- Job: the upright side rail of a low transport vehicle's welded frame. It stiffens a 10 mm floor plate that is cut away for the wheels.
- Datum: floor plate's top face, at the drive wheel's axis. The rail stands on the plate's edge, its inner face 350 mm from the vehicle's middle.
- Two cross plates butt against its inner face, 364 to 370 mm ahead of and behind the axis. Beyond each, a 6 mm lug is welded to cross plate and rail, 370 to 396 mm from the axis and flush with the rail's top. The body's own lugs rest on these and pass over the rail.
- The wheel's axis is 55 mm up. Its eight M6 screws (10 mm heads) lie on a 50 mm circle and two M6 extraction holes on a 76 mm circle. All must be reached from outside once the body skin, which has no opening there, is off. When the vehicle is raised, the wheel hangs 7 mm lower.
- A lifting deck's lowest edge comes down to 112 mm above the plate. A body skin stands 8 mm outside the inner face.
- Load: up to 800 N m of upright bending, 234 mm ahead of the axis.
- Dry hall; 400 a year.

The rail has 8 mm between the frame's inner line and the skin, so it is a flat plate on edge: 6 mm S235, laser-cut and welded to the floor plate. Its height comes from the deck above. At 110 mm it stays 2 mm under the deck's lowest edge.

Taken alone, without help from the floor plate, it sees 800,000 / (6 × 110² / 6) = 66 MPa.

It is 860 mm long, so it runs 60 mm past both cross plates and holds the lugs there. The upper corners are cut off by 30 mm, which leaves the top edge whole to 400 mm from the axis, just past the lugs.

The access opening is a slot of 90 × 66 mm, centred on the wheel's axis. The height clears the screw heads, which reach 30 mm from the axis, while the vehicle stands on its wheels. When it is raised, the wheel hangs 7 mm lower, and a head at the bottom lies up to 30 + 7 - 33 = 4 mm behind the slot's lower edge. The wheel must then be propped up by 7 mm before its screws are undone or tightened. The length takes in both extraction holes once the wheel is turned so that they lie level. The slot sits at mid-height, where it costs least: the section modulus there falls only from 12,100 to 9,500 mm³.

The part in build123d (millimetres):

```python
"""Side member, drawn lying flat: x runs along the vehicle, y up from the floor plate's top face, z through the thickness."""

from build123d import *

FLOOR = 45
PLATE = 6
MEMBER_L = 860
MEMBER_H = 110
MEMBER_CORNER = 30
WHEEL_ACCESS = (90, 66)  # to the wheel's screws; the wheel then slides off its pilot and drops out of its well
WHEEL_D = 200
AXLE_Z = WHEEL_D / 2

with BuildPart() as member:
    with BuildSketch() as flat:
        Rectangle(MEMBER_L, MEMBER_H, align=(Align.CENTER, Align.MIN))
        chamfer(flat.vertices().group_by(Axis.Y)[-1], MEMBER_CORNER)
        with Locations((0, AXLE_Z - FLOOR)):
            SlotOverall(*WHEEL_ACCESS, mode=Mode.SUBTRACT)
    extrude(amount=PLATE)

result = member.part
```
